- Holds a locating dowel upright in the lower of two granite blocks that are bolted together.
- Dowel: 8 mm m6, 30 long, with 0.8 mm end chamfers. It drops in by hand, lifts out again, and has no play that can be felt.
- The bush's mouth lies 0.3 mm below the joint face, and the dowel must stand 13 to 14 mm above that face.
- The dowel only locates; tightened bolts carry the loads. It must stand a knock while the upper block, up to 60 kg, is lowered.
- The nearest other hole's edge is 25 mm from the dowel's axis.
- The stone is lapped wet after the bush is in.
- 240 a year.

A hand fit without noticeable play means reaming. The bore is 8.03, which leaves 0.015 to 0.024 on an m6 dowel.

It is drilled 7.8 to a depth of 16, the last of it with a flat-ended drill, since a twist drill's point would leave a cone 2.3 deep in place of the flat floor. It is then reamed to 15.4 with a bottoming reamer, whose lead must fit in the 0.6 that is left. The dowel's chamfered end passes into the last 0.6, so the dowel rests on the floor and stands 13.7 above the joint.

The bush is blind, 20 long with a 4 mm floor, because it is bonded into the stone and epoxy would otherwise creep into the bore. Outside it is 14.8 across, which leaves a 3.4 wall, and three grooves 2 wide and 0.6 deep key it into the epoxy.

Stainless 303 withstands the wet lapping. Outside and bore are turned in one chucking, so they run true to each other; then the piece is faced to length.

CAD program (CadQuery, mm):

```python
"""Slip bush. Origin: the middle of its mouth, which lies 0.3 below the joint face; the bore runs down from there."""

import cadquery as cq

LEAD_IN = 0.5  # chamfer on seats and turned ends
INSERT_GROOVES = 3
BUSH_D, BUSH_L, BUSH_GROOVE_W, BUSH_GROOVE_DEPTH = 14.8, 20, 2, 0.6
BUSH_DEPTH = 16  # the bushes are blind, so that no epoxy gets into their bores
SLIP_BORE, SLIP_DEPTH, SLIP_PILOT = 8.03, 15.4, 7.8  # reamed, for the dowel in the lower stone


def seat_shape(d, depth, lead_in=LEAD_IN):
    return (
        cq.Workplane("XZ")
        .polyline([(0, 0), (0, -depth), (d / 2, -depth), (d / 2, -lead_in), (d / 2 + lead_in, 0)])
        .close()
        .revolve(360, (0, 0), (0, 1))
    )


def bond_grooves(d, length, width, depth, count):
    """The evenly spaced grooves that key a piece into its epoxy."""
    return (
        cq.Workplane("XZ")
        .center(d / 2, -length / 2)
        .rarray(1, length / (count + 1), 1, count)
        .rect(2 * depth, width)
        .revolve(360, (-d / 2, 0), (-d / 2, 1))
    )


def bush_blank():
    return (
        cq.Workplane("XY")
        .circle(BUSH_D / 2)
        .extrude(-BUSH_L)
        .edges("%CIRCLE")
        .chamfer(LEAD_IN)
        .cut(bond_grooves(BUSH_D, BUSH_L, BUSH_GROOVE_W, BUSH_GROOVE_DEPTH, INSERT_GROOVES))
    )


result = (
    bush_blank()
    .copyWorkplane(cq.Workplane("XY"))
    .circle(SLIP_PILOT / 2)
    .cutBlind(-BUSH_DEPTH)
    .cut(seat_shape(SLIP_BORE, SLIP_DEPTH))
)
```
